- Joins one core of a house's fixed wiring to the inner lead of a voltage stabiliser: 63 A continuously, and a fault current of up to 4.5 kA until the breaker opens.
- It lies in a plastic pocket 32 mm deep. Datum: the pocket's floor. The cable entry is centred 6 mm above it.
- The next pole is 15 mm to the side, and at least 2 mm of plastic must fit between the two.
- From the front comes a stripped core of 10 to 35 mm², solid or stranded, pushed in blind by the installer. From the back comes a 16 mm² lead in a ferrule pressed to 5.6 mm.
- Each is held by an M8 x 12 set screw, reached from above through 8.4 mm tubes, 15 mm apart along the pocket.
- Indoors, 40 °C, ten years.
- 9,000 a year.

One straight 9 mm bore takes both conductors. A stranded 35 mm² core is about 7.7 mm across at 75% fill, so it enters with room to spare, and a countersink to 10.6 mm at the front gathers its strands when it is pushed in blind. The M8 screws nearly fill the bore, with 0.5 mm on each side, so strands of a thin core cannot slip past them.

The block is 12 mm wide, which leaves 3 mm for the plastic between poles and its play. The bore lies low, with 1.5 mm beneath it. The 16 mm height puts 5.5 mm of metal above it for the thread, more than four turns of M8. At 28 mm long, both screws have 2.5 mm of metal beyond their threads.

At a screw hole about 78 mm² of brass remains, 0.8 A/mm² at 63 A.

C360 is sawn from 12 x 16 mm bar, drilled and tapped. At 9,000 a year that needs no special tooling. Nickel keeps the contact faces from tarnishing.

CAD program (OpenSCAD, mm):

```openscad
// Terminal tunnel.

$fn = 96;

TUNNEL_W = 12;
TUNNEL_H = 16;
TUNNEL_L = 28;
TUNNEL_BORE = 9;
TUNNEL_AXIS = 6;
TUNNEL_EDGE = 1;
TERMINAL_SCREW = 8;  // the screw all but fills the bore, so that no strand slips past it; flexible cores take ferrules
TUNNEL_FUNNEL = 10.6;
TUNNEL_SCREWS = [-7.5, 7.5];
eps = 0.01;

module body() {
    rotate([90, 0, 0])
        linear_extrude(TUNNEL_L, center = true)
            offset(r = TUNNEL_EDGE) offset(delta = -TUNNEL_EDGE)
                translate([-TUNNEL_W / 2, 0])
                    square([TUNNEL_W, TUNNEL_H]);
}

// cores of 10 to 35 mm2
module bore() {
    translate([0, -TUNNEL_L / 2, TUNNEL_AXIS])
        rotate([-90, 0, 0]) {
            translate([0, 0, -eps])
                cylinder(d = TUNNEL_BORE, h = TUNNEL_L + 2 * eps);
            // 90 degree funnel
            translate([0, 0, -eps])
                cylinder(r1 = TUNNEL_FUNNEL / 2 + eps, r2 = TUNNEL_BORE / 2 - eps,
                         h = (TUNNEL_FUNNEL - TUNNEL_BORE) / 2 + 2 * eps);
        }
}

difference() {
    body();
    bore();
    for (y = TUNNEL_SCREWS)
        translate([0, y, TUNNEL_AXIS])
            cylinder(d = TERMINAL_SCREW, h = TUNNEL_H - TUNNEL_AXIS + eps);
}
```
